- Presses a rubber sleeve onto a 14 mm cable at the side of a food-plant motor.
- Datum: the top of the gland body's foot, z = 0, positive outward.
- Body: foot 36.4 mm across there; above it an M25 × 1.5 neck, 8 mm high.
- Gasket on the foot: 36 × 30 mm, 1 mm thick, to be squeezed by a fifth every time.
- Rubber sleeve: rests on the neck at z = 8. It is 23.4 mm across up to z = 13.2, then tapers to 20.8 at z = 16.2 and ends at z = 17. It needs about 0.45 mm of squeeze a side.
- Fitted and undone with an ordinary spanner.
- High-pressure jets and caustic; corners must rinse clean.
- 1,000 a year; no limit on height.

A fixed squeeze on both rubber pieces means that the nut has to stop on metal. Its stop face, 29.8 mm across, lies on the foot inside the gasket and leaves a 0.8 mm seam.

With the nut's height thus fixed, its inside cone sets the grip. It narrows from 23.4 to 20.3 mm between z = 12.2 and 15.7, which overlaps the free sleeve by about 0.45 mm a side. The mouth, 17.2 mm up, just covers the rubber.

316 stands the caustic. The nut is turned from bar with rounded shoulders, then six flats are milled, 30 mm across. A bull nose cutter ends each flat in a 3 mm radius, so there is no sharp ledge to hold dirt, and the nut is polished.

At the flats, 2.3 mm of wall remains over the thread's relief.

The model, in OpenSCAD:

```openscad
// Gland nut. Its stop face lies on the body, inside a gasket that keeps the thread dry.

$fn = 96;

gasket_web = 3;
thread_relief = 2.5;
gland_thread = 25;
gland_neck = 8;
nut_d = 36;
nut_h = 17.2;
nut_flats = 30;
nut_mouth = 20.3;
nut_flat_at = 7.7;
nut_scallop_r = 3;
nut_seam = 0.8;
insert_d = 23.4;

function unit(v) = v / norm(v);

// Points that replace corner p between a and b: a fillet of radius size, or a chamfer if size is negative
function corner(p, a, b, size) =
    let (u = unit(a - p), v = unit(b - p))
    size < 0 ? [p - size * u, p - size * v] :
    let (
        half = acos(u * v) / 2,
        inward = unit(u + v),
        centre = p + inward * size / sin(half),
        middle = atan2(-inward[1], -inward[0]),
        turn = sign(cross(u, v)) * (90 - half)
    )
    [for (k = [-8:8]) let (t = middle - turn * k / 8) centre + size * [cos(t), sin(t)]];

// The half section of a turned piece, from [diameter, z, size of fillet or chamfer]
module section(points) {
    n = len(points);
    flat = [for (p = points) [p[0] / 2, p[1]]];
    polygon([for (i = [0:n - 1])
        each len(points[i]) < 3
            ? [flat[i]]
            : corner(flat[i], flat[(i + n - 1) % n], flat[(i + 1) % n], points[i][2])]);
}

nut_thread_len = gland_neck + 0.5;
nut_cone_at = 12.2;
nut_cone_len = 3.5;
nut_outside = [
    [nut_mouth, nut_h],
    [nut_mouth + 2, nut_h, 4],
    [nut_flats + 3.2, nut_h - 2.2, 2],
    [nut_flats + 3.2, nut_flat_at + 1, 6],
    [nut_d, 3.6, 4],
    [nut_d, nut_seam]
];
nut_stop_d = nut_d - 2 * gasket_web - 0.2;
nut_foot = [[nut_stop_d, nut_seam], [nut_stop_d, 0]];
nut_inside = [[insert_d, nut_cone_at], [nut_mouth, nut_cone_at + nut_cone_len]];

module nut() {
    difference() {
        rotate_extrude()
            section(concat(
                nut_outside,
                nut_foot,
                [
                    [gland_thread, 0, -0.3],
                    [gland_thread, nut_thread_len],
                    [insert_d, nut_thread_len]
                ],
                nut_inside
            ));

        translate([0, 0, nut_thread_len - 0.5])
            cylinder(r = gland_thread / 2 + 0.2, h = thread_relief);

        // Six spanner flats that run out in a radius, so that no corner holds dirt
        for (k = [0:5])
            rotate([0, 0, 60 * k])
                rotate([90, 0, 90])
                    linear_extrude(height = nut_d, center = true)
                        translate([nut_flats / 2, nut_flat_at])
                            offset(r = nut_scallop_r)
                                offset(delta = -nut_scallop_r)
                                    square(nut_h);
    }
}

nut();
```
